Please design the upper deck that closes the body of a six-rotor drone and ties its arms together. Take its centre as the datum.

Six arms lie under it at 60° steps, starting on the x axis. Each offers four M2.5 threads: two 105.5 mm out along the arm's axis and 10.75 mm to each side, and two at 86 mm, 7.5 mm each side. The arms are already located by the deck below. A small ledge rises from each arm at 110.5 mm, and the deck must stop short of it. At full thrust each arm pushes inward on this deck with 55 N.

Some users will carry a battery on top, held by two 16 mm straps that cross it in the y direction at x = ±14 mm. Packs are about 38 or 62 mm wide. The craft flies outdoors and weight matters. Yearly need: 5,000.

The load lies in the plane of the deck, so a thin flat plate does it. I use 2 mm FR4, drilled and routed, which needs no tool of its own.

The outline has a lobe for each arm, ending at 110 mm, half a millimetre before the ledge. Because the arms are already located, the 24 screw holes must not fight that position. They are 2.9 mm for M2.5 screws, which gives each 0.2 mm of float all round.

Six windows between the arms take out weight. They leave a spoke 28 mm wide behind each lobe, where 55 N makes about 1 MPa. Their corners have a 5 mm radius.

For the optional battery there are eight slots, 20 × 5 mm, at x = ±14. The rows at y = ±19 suit the narrow pack and those at ±32 the wide one.

CAD program (build123d, mm):

```python
"""Top plate."""

from build123d import *

BEARINGS = (240, 180, 120, 60, 0, 300)  # rotors 1 to 6, from +x
PLATE_T = 2
M25_WIDE = 2.9
PAD_SCREW = (86, 7.5)
POST_SCREW = (105.5, 10.75)
LOBE_R, LOBE_HALF = 110, 15
LOBE_FOOT, LOBE_BLEND = (77.5, 19.5), 16
TOP_WINDOW = ((49, -9), (68, -25), (68, 25), (49, 9))
TOP_SLOT, TOP_SLOT_X, TOP_SLOT_Y = (20, 5), 14, (19, 32)


def both_sides(x, y):
    return [(x, y), (x, -y)]


def rounded(points, radius):
    """A polygon with rounded corners."""
    with BuildSketch(mode=Mode.PRIVATE) as outline:
        Polygon(*points, align=None)
        fillet(outline.vertices(), radius)
    face = outline.face()
    return face if face.normal_at().Z > 0 else -face


def on_lobes(*points):
    return [tuple(Vector(point).rotate(Axis.Z, bearing))[:2] for bearing in BEARINGS for point in points]


def plate_outline():
    with BuildSketch(mode=Mode.PRIVATE) as star:
        lobe = both_sides(*LOBE_FOOT)[0], *both_sides(LOBE_R, LOBE_HALF), both_sides(*LOBE_FOOT)[1]
        Polygon(*on_lobes(*lobe)[::-1], align=None)
        fillet([v for v in star.vertices() if Vector(v).length < LOBE_R], LOBE_BLEND)
        fillet([v for v in star.vertices() if Vector(v).length > LOBE_R], 2)
    return star.sketch


def top_plate_profile():
    with BuildSketch(mode=Mode.PRIVATE) as profile:
        add(plate_outline())
        with PolarLocations(0, 6, 30):
            add(rounded(TOP_WINDOW, 5), mode=Mode.SUBTRACT)
        with Locations(*[(sx * TOP_SLOT_X, sy * y) for sx in (1, -1) for sy in (1, -1) for y in TOP_SLOT_Y]):
            SlotOverall(*TOP_SLOT, mode=Mode.SUBTRACT)
    return profile.sketch


TOP_SCREWS = on_lobes(*both_sides(*POST_SCREW), *both_sides(*PAD_SCREW))

with BuildPart() as plate:
    extrude(top_plate_profile(), PLATE_T)
    with Locations(*TOP_SCREWS):
        Hole(M25_WIDE / 2)

result = plate.part
```
